- The muscle of an insect-sized flapping drone: it pushes two end plates apart and draws them back, and each plate drives a wing.
- Push wanted with both ends held: 0.44 N at 2,000 V. Each end moves ±0.35 mm at 450 to 475 Hz.
- Six electrode films lie inside it. Alternate films reach opposite ends, and each must stop 0.3 mm short of the other end.
- At mid-stroke it measures 8.98 mm between the conductive glue layers at its ends. There it must pull inward with about 0.17 N, to balance the drive's mean push.
- End plates are 5 mm across, and glue must fit round the muscle on each.
- Conductive plates lie 3.05 mm above and below its axis. A thread holds its middle sideways.
- Mass: 0.11 g at most.
- It must survive being stalled.
- 40 a year, built by hand.

A push that stretches, returns by itself and survives a stall calls for a soft dielectric. I use silicone of 0.2 MPa, cast in seven layers round the electrodes. The five inner layers are 34 µm thick and see 59 V/µm. The two skins are 20 µm each, and 40 µm together where turns touch, so they see 50 V/µm.

Half the electric pressure acts lengthwise. At 0.092 MPa over 8.4 mm² of inner layers, plus a little from the skins, it gives 0.44 N. That takes a sheet 50 mm long and 0.21 mm thick, which only fits when wound. Just under five turns make a hollow roll 4.2 mm high and 4.5 mm wide, which leaves a ledge for glue on the 5 mm plates.

The strip is cut 8.3 mm wide: 7.7 mm of overlap between electrodes and two 0.3 mm margins. Fitted at 8.98 mm, it is stretched by 0.68 mm. The silicone stiffens in the beat, but a steady pull gets only its 0.2 MPa: over the sheet's 10.5 mm² that is about 0.17 N, as needed. A strip 8.6 mm wide, stretched by 0.38 mm to the same length, would pull with only about 0.09 N, roughly half, and the beat would sit too far outward. The silicone weighs about 0.1 g.

The part in build123d (millimetres):

```python
"""Actuator roll. The elastomer sheet wound into a hollow roll, its seam on top, at its fitted length. Its axis lies along Z, centred on the origin, and +Y is up."""

from math import degrees, pi
from build123d import *

ELECTRODES, LAYER_T, SKIN_T = 6, 0.034, 0.02  # 59 V/um in the five inner layers, 50 across the skins of two turns; the silicone bears 65
SHEET_L, SHEET_T = 50, round((ELECTRODES - 1) * LAYER_T + 2 * SKIN_T, 3)
ACTIVE_L, MARGIN = 7.7, 0.3  # an electrode runs out to one edge of the sheet and stops short of the other three
FREE_L = ACTIVE_L + 2 * MARGIN
BIAS = 0.34  # the roll's stretch at each end at mid-stroke; its pull of 0.17 N centres the beat, since voltage only lengthens the roll
ROLL_L = FREE_L + 2 * BIAS
ROLL_R, ROLL_FLAT, TURN_PITCH = 2.1, 0.4, 0.22  # slightly oval: 4.2 high and 4.5 wide


def roll_turns(length=SHEET_L):
    """Inner radius and sweep of each half turn, from the seam inward, until the sheet is used up."""
    turns, left, r = [], length, ROLL_R - SHEET_T
    while left > ROLL_FLAT:
        angle = min(pi, (left - ROLL_FLAT) / (r + SHEET_T / 2))
        turns.append((r, degrees(angle)))
        left -= angle * (r + SHEET_T / 2) + ROLL_FLAT
        r -= TURN_PITCH / 2
    return turns


def spiral(inner, outer, short=0):
    """Section of the wound sheet between two depths from its inner face, stopping short of the sheet's two ends."""
    with BuildSketch(mode=Mode.PRIVATE) as section:
        with BuildLine():
            starts, ends = [], []
            for depth in (inner, outer):
                point, way = Vector(ROLL_FLAT / 2 - short, ROLL_R - SHEET_T + depth), Vector(-1, 0)
                starts.append(point)
                for k, (r, angle) in enumerate(roll_turns(SHEET_L - short)):
                    flat = Line(point, point + way * (ROLL_FLAT if k else ROLL_FLAT - short))
                    turn = JernArc(flat @ 1, way, r + depth, angle)
                    point, way = turn @ 1, turn % 1
                ends.append(point)
            Line(starts)
            Line(ends)
        make_face()
    return section.sketch


with BuildPart() as roll:
    extrude(spiral(0, SHEET_T), amount=ROLL_L / 2, both=True)

result = roll.part
```
